Motor wires run through the middle of a hollow reducer in a robot's elbow. The reducer's inner shaft spins round them at up to 1850 rpm, so something must keep the two apart.

Work from the hub's face on the forearm side, positive toward the elbow.
- The hub turns with the forearm. It has a Ø30 bore, 11 mm long, to carry your part.
- The spinning shaft has a Ø36 bore. Behind it a pulley with a Ø33 bore spins too, and ends at +88.5. The heads of its screws stand on that end, outside Ø35, and reach +91.5.
- Screw heads stand on the hub's face outside Ø59.
- The wires form a loose bundle about 10 mm across and twist up to one turn each way. They must not meet a sharp edge.

There is no load but the wires' own. 300 are needed each year.

The sleeve turns with the hub, slowly, and shields the wires over the whole length of the spinning parts. It is turned from 6061 tube: light, easily cut and stiff enough at this length.

It is Ø27 outside and Ø23 inside. That leaves 4.5 mm to the shaft and 3 mm to the pulley, so a slightly skewed sleeve still does not touch. The bore is more than twice the bundle's width, which lets the wires twist freely. It ends at +93, 4.5 mm past the pulley and 1.5 mm past its screw heads, so that wires bending away there are clear of both.

In the hub it is held by a press fit alone. A land 8 mm long has 0.07 mm of interference, with a taper behind it to start it straight. A Ø36 collar, 3 mm thick, stops it at the hub's face and stays inside the screw heads. The mouth in the collar is rounded to 2 mm, and the far end is chamfered.

The model, in build123d:

```python
"""J4 cable sleeve. Z points toward the elbow; the hub's face on the forearm side is at Z = -166."""

from build123d import *

def point(axis, level, spot=(0, 0)):
    """A spot is (y, z) across X, (x, z) across Y and (x, y) across Z; its level is measured along that axis."""
    return Vector({"X": (level, *spot), "Y": (spot[0], level, spot[1]), "Z": (*spot, level)}[axis[-1]])


LEAD_IN = 0.5
SLEEVE_TIGHT = 0.07
SPIGOT = 4
J4_SEAT = -123
J4_FACE = J4_SEAT - 32
J4_HUB_BORE = 30
J4_SLEEVE, J4_SLEEVE_BORE, J4_SLEEVE_END = 27, 23, -73
TUBE_ROOT = -162
J4_SLEEVE_SECTION = [
    (J4_SLEEVE_BORE / 2, TUBE_ROOT - SPIGOT - 3, 2), (18, TUBE_ROOT - SPIGOT - 3, -LEAD_IN), (18, TUBE_ROOT - SPIGOT), ((J4_HUB_BORE + SLEEVE_TIGHT) / 2, TUBE_ROOT - SPIGOT), ((J4_HUB_BORE + SLEEVE_TIGHT) / 2, J4_FACE - 3),
    (J4_SLEEVE / 2, J4_FACE), (J4_SLEEVE / 2, J4_SLEEVE_END, -LEAD_IN), (J4_SLEEVE_BORE / 2, J4_SLEEVE_END, -LEAD_IN)]


def outline(points):
    """A polygon; a third number rounds that corner, or chamfers it if negative."""
    with BuildSketch() as sketch:
        Polygon(*[p[:2] for p in points], align=None)
        for x, y, size in (p for p in points if len(p) > 2 and p[2]):
            corner = sketch.vertices().sort_by_distance((x, y, 0))[0]
            if size > 0:
                fillet(corner, size)
            else:
                chamfer(corner, -size)
    return sketch.sketch


def turned(section, axis="Z", centre=(0, 0), mode=Mode.ADD):
    """Revolves a section of (radius, level) about an axis."""
    origin, along = point(axis, 0, centre), point(axis, 1)
    radial = point(axis, 0, (0, -1) if axis == "X" else (1, 0))
    revolve(Plane(origin, x_dir=radial, z_dir=radial.cross(along)) * outline(section), Axis(origin, along), mode=mode)


with BuildPart() as sleeve:
    turned(J4_SLEEVE_SECTION)

result = sleeve.part
```
